- Road wheel that runs on the inside of a rubber track, at about 180 rpm, in mud and water.
- Datum: middle plane of the tread.
- Tyre: a bonded rubber ring, 168 mm inside, 180 mm outside, 30 mm wide.
- Axle: 19.98 mm in diameter, turns with the wheel and ends 12.8 mm outboard. An M8 screw with a 24 mm washer goes into its end.
- Inboard the wheel rests against a bearing's inner ring, 28.6 mm outside, whose face lies 46 mm from the datum. Only that diameter is free there.
- The track's guide bars pass 18 mm inboard of the datum; a fixed plate stands 24 mm outboard.
- Worst load on one wheel: 1,500 N radial, 900 N sideways at the tread.
- 192 a year.

At 192 a year, every year, a simple two-part mould is reasonable, and it gives ribs that would be slow to machine. Glass-filled nylon stands mud and needs no coating.

The mould parts in the wheel's middle plane. Walls are 2.6 to 4.2 mm thick so that they cool evenly, and the faces taper by about 1° toward both sides; beyond the spokes the hub's short outer end narrows faster.

The side load tips the wheel with 900 × 0.09 = 81 N m. A 4 mm web alone would see about 6 × 81,000 / (2π × 13.25 × 4²) = 365 MPa at the hub and break, so ten spokes, 3 mm thick and 24 mm high overall, cross it. The most loaded one takes a fifth of the moment, about 60 MPa. Sharp corners at the spokes' roots would multiply that stress where glass-filled nylon cracks most easily. They are therefore rounded by 1 mm, both along the spokes' sides and across their edges, where the bending stress is highest.

The hub is 26.5 mm at its ends, to fit the bearing ring, and bored 20.05 mm. It is 59 mm long, where axle and ring leave 58.8 mm. The washer thus squeezes it by 0.2 mm and then meets the axle, which limits the load on the plastic. The mould alone does not hold this: a length of 59 mm comes out within about ±0.2 mm, which can use up the whole squeeze, and a straight bore with only 0.07 mm of play is closer than it can make. The mould therefore leaves 0.3 mm on each end of the hub and a tapered bore below 20 mm; the hub is then faced to 59 ± 0.05 mm and reamed to 20.05 mm. The model shows the finished wheel, and the mould is cut with these allowances added.

The part in CadQuery (millimetres):

```python
"""Large wheel."""

import math
import cadquery as cq

LARGE_D = 180
WHEEL_W = 30
WHEEL_OFF = 69
TYRE_T, WHEEL_WALL, SPOKES, SPOKE_T, DRAFT = 6, 4, 10, 3, 1
HUB_D, HUB_FACE = 26.5, 13
ROOT_R = 1  # where the spokes meet the hub
BEAM_T = 46


# The hub's finished sizes: the mould leaves 0.3 on each end and a tapered bore below 20, to be faced and reamed
WHEEL_BORE, HUB_L = 20.05, WHEEL_OFF - BEAM_T / 2
d = LARGE_D
bore = WHEEL_BORE

slope, half, web = math.tan(math.radians(DRAFT)), WHEEL_W / 2, WHEEL_WALL / 2
rim, hub = d / 2 - TYRE_T, HUB_D / 2
inside, root = rim - WHEEL_WALL + 0.5, hub + 0.7 * HUB_L * slope
tall = HUB_FACE - 1


def gap(z):
    """Section of the space between two spokes, rounded at the hub; it widens away from the wheel's middle plane."""
    draft, turn = abs(z) * slope, math.radians(180 / SPOKES)
    near, far = root + 0.3 - draft, inside + 2  # just clear of the hub, and past the spokes' ends
    a, b = [x * math.tan(turn) - (SPOKE_T / 2 - draft) / math.cos(turn) for x in (near, far)]
    outline = (
        cq.Sketch()
        .polygon([(near, -a), (far, -b), (far, b), (near, a), (near, -a)])
        .vertices("<X")
        .fillet(ROOT_R)
        .reset()
    )
    return outline.moved(cq.Location(cq.Vector(0, 0, z)))


space = (
    cq.Workplane("XY")
    .placeSketch(*[gap(z) for z in (-HUB_FACE - 1, 0, HUB_FACE + 1)])
    .loft(ruled=True)
)
spaces = (
    cq.Workplane("XY")
    .polarArray(0, 180 / SPOKES, 360, SPOKES)
    .eachpoint(lambda loc: space.val().moved(loc))
)

# The hub with a disc as high as the spokes, which the spaces divide into spokes
piece = (
    cq.Workplane("XZ")
    .polyline([(0, -HUB_L), (hub, -HUB_L), (root, -tall), (inside + 1, -tall),
               (inside + 1, tall), (root, tall), (hub, HUB_FACE), (0, HUB_FACE)])
    .close()
    .revolve(360, (0, 0, 0), (0, 1, 0))
    .edges(cq.selectors.RadiusNthSelector(1))
    .fillet(ROOT_R)
    .cut(spaces)
)

# Web and rim
web_and_rim = (
    cq.Workplane("XZ")
    .polyline([(hub - 1, -web), (inside - half * slope, -web), (inside, -half), (rim, -half), (rim + half * slope, 0),
               (rim, half), (inside, half), (inside - half * slope, web), (hub - 1, web)])
    .close()
    .revolve(360, (0, 0, 0), (0, 1, 0))
)
shaft = cq.Workplane("XY").circle(bore / 2).extrude(HUB_L + 1, both=True)

result = piece.union(web_and_rim).cut(shaft)
```
